A hollow-shaft encoder rides on the end of a motor shaft. Something has to stop its case from turning without forcing it sideways, since the shaft runs out by a few hundredths of a millimetre. That is this part.

Take the shaft's axis as centre. The motor offers two M3 threads, 29 mm to the left and right, in the ends of posts that stand 5 mm off its rear face. The encoder has two M3 threads, 19 mm above and below; the heads of its screws lie on the motor's side, in the room that the posts leave. The encoder's face may lie 1 to 2 mm behind the posts' ends, and 1 mm spacers go between this part and the encoder. A 13 mm shaft passes through the middle, and the cover round it all has a 70 mm bore. At assembly the fitter must be able to turn the encoder 8° each way and lock it there. Any turning play would show up as a position error. Loads are only bearing drag and the pull of the harness. Quantity: 5,000 a year.

The part must be soft sideways and stiff in rotation, which thin arms do well: they bend easily but hardly stretch. It is stamped from 0.3 mm 301 spring strip, which with the 1 mm spacers puts the encoder 1.3 mm behind the motor's threads.

Eight arms, each 1 mm wide, form a rectangular frame. The encoder's screws sit at the middles of its long sides, the motor's on short tongues outside the other two. The corners are tied by a diagonal cross, 4 mm wide, with a 28 mm ring at its centre. When the shaft runs out, the arms bend. When the encoder tries to turn, they are loaded along their length and hold it.

The ring's 16 mm hole clears the shaft by 1.5 mm. The two outer holes are curved slots, 3.4 mm wide on the 29 mm radius, and give the 8° of trim each way. Inside corners have 0.5 mm radii, so the bending arms don't start cracks there.

CAD program (FreeCAD, mm):

```python
"""Spring plate. A frame of eight thin arms on a stiff cross: the arms bend when the shaft runs out, and are pulled or pushed along their length when the encoder tries to turn."""

from math import atan2, cos, degrees, radians, sin
import FreeCAD as App
import Part
from FreeCAD import Vector

CLEAR = {3: 3.4, 4: 4.5, 5: 5.5, 6: 6.6, 8: 9}
ENCODER_HOLES = 19
POST_R = 29
SPRING_PLATE_T = 0.3
TRIM = 8
ARM_W, ARM_OUT, BRACE_W, BRACE_RING, LUG_W = 1, 22, 4, (16, 28), 7
Z = Vector(0, 0, 1)


def polar(r, angle):
    return Vector(r * cos(radians(angle)), r * sin(radians(angle)), 0)


ENCODER_SCREWS = [Vector(0, ENCODER_HOLES, 0), Vector(0, -ENCODER_HOLES, 0)]


def block(length, width, x=0):
    """A plate-thick box centred on (x, 0)."""
    return Part.makeBox(length, width, SPRING_PLATE_T, Vector(x - length / 2, -width / 2, 0))


def trim_slot(turn, width):
    start, end = turn - TRIM, turn + TRIM
    inner, outer = POST_R - width / 2, POST_R + width / 2
    start_tip = polar(POST_R, start) + polar(width / 2, start - 90)
    end_tip = polar(POST_R, end) + polar(width / 2, end + 90)
    arcs = [
        Part.Arc(polar(outer, start), polar(outer, turn), polar(outer, end)),
        Part.Arc(polar(outer, end), end_tip, polar(inner, end)),
        Part.Arc(polar(inner, end), polar(inner, turn), polar(inner, start)),
        Part.Arc(polar(inner, start), start_tip, polar(outer, start)),
    ]
    wire = Part.Wire([arc.toShape() for arc in arcs])
    return Part.Face(wire).extrude(Vector(0, 0, SPRING_PLATE_T))


def sharp(shape, edge):
    """Whether two faces of a shape meet there at an angle."""
    point = edge.CenterOfMass
    faces = [f for f in shape.Faces if any(e.isSame(edge) for e in f.Edges)]
    normals = [f.normalAt(*f.Surface.parameter(point)) for f in faces]
    return len(normals) == 2 and abs(normals[0].dot(normals[1])) < 0.99


corners = [Vector(ARM_OUT, j * ENCODER_HOLES, 0) for j in (-1, 1)]
angles = [degrees(atan2(corner.y, corner.x)) for corner in corners]

envelope = block(2 * ARM_OUT + ARM_W, 2 * ENCODER_HOLES + ARM_W)
frame = envelope.cut(block(2 * ARM_OUT - ARM_W, 2 * ENCODER_HOLES - ARM_W))
parts = []
for corner, angle in zip(corners, angles):
    brace = block(2 * corner.Length, BRACE_W).rotated(Vector(), Z, angle)
    parts.append(brace.common(envelope))
# the seam of the ring lies inside a brace
parts.append(Part.makeCylinder(BRACE_RING[1] / 2, SPRING_PLATE_T).rotated(Vector(), Z, angles[1]))
for screw in ENCODER_SCREWS:
    parts.append(Part.makeCylinder(LUG_W / 2, SPRING_PLATE_T, screw))
for turn in (0, 180):
    tab = block(POST_R - ARM_OUT, LUG_W - 2, (ARM_OUT + POST_R) / 2)
    parts.append(tab.rotated(Vector(), Z, turn))
    parts.append(trim_slot(turn, LUG_W))
plate = frame.multiFuse(parts).removeSplitter()

# only the upright edges have their centre at mid-thickness
upright = [e for e in plate.Edges if abs(e.CenterOfMass.z - SPRING_PLATE_T / 2) < 1e-4]
plate = plate.makeFillet(0.5, [e for e in upright if sharp(plate, e)])

holes = [Part.makeCylinder(BRACE_RING[0] / 2, SPRING_PLATE_T)]
for screw in ENCODER_SCREWS:
    holes.append(Part.makeCylinder(CLEAR[3] / 2, SPRING_PLATE_T, screw))
for turn in (0, 180):
    holes.append(trim_slot(turn, CLEAR[3]))

result = plate.cut(holes)
Part.show(result)
```
